On the 24.98 mm shafts of a chain drive, this part keeps a sprocket or wheel hub 16 mm away from the inner ring of a ball bearing, which is 34 mm across. It turns with the shaft inside a 42 mm opening in a fixed plate, and at some places it also has to stop the end of a key that stands 3 mm out of the shaft. A wheel that scrubs sideways can press on it with 3.2 kN; it works in wet and dirt, is slid on by hand, and 180 a year are needed.

The length is given, 16 mm, so the choice left is the wall. Outside, the sleeve must stay under 34 mm, or it could rub on the bearing's seal. It must also cover the key, whose top runs at 31 mm diameter. I make it 33 mm, which does both and leaves 4.5 mm all round in the plate's opening.

The bore is 25.2 mm, so it slides over the shaft by hand even with some dirt on it. It needs no closer fit, because it only keeps a distance.

With 0.5 mm chamfers each end face has about 265 mm², so 3.2 kN presses with 12 MPa. Plain S355 is ample. The sleeve is turned from bar, with both faces square to the bore, and zinc-plated against rust.

The part in CadQuery (millimetres):

```python
"""Short sleeve."""

import cadquery as cq

DRIVE_HUB_L = 64
DRIVE_PLATE_T = 12
MOTOR_PLATE_T0 = 62
MOTOR_T = MOTOR_PLATE_T0 + DRIVE_PLATE_T
DRIVE_D = 25
SPROCKET_L = 28
SECOND_T0 = DRIVE_HUB_L / 2
INSERT_GAP = 2
SHORT_SLEEVE_L = MOTOR_T + INSERT_GAP - SECOND_T0 - SPROCKET_L


def make_sleeve(d, bore_d, length, edge=0.5):
    return (
        cq.Workplane("XY")
        .circle(d / 2)
        .circle(bore_d / 2)
        .extrude(length)
        .faces("<Z or >Z")
        .edges()
        .chamfer(edge)
    )


SHORT_SLEEVE = (33, DRIVE_D + 0.2, SHORT_SLEEVE_L)

result = make_sleeve(*SHORT_SLEEVE)
```
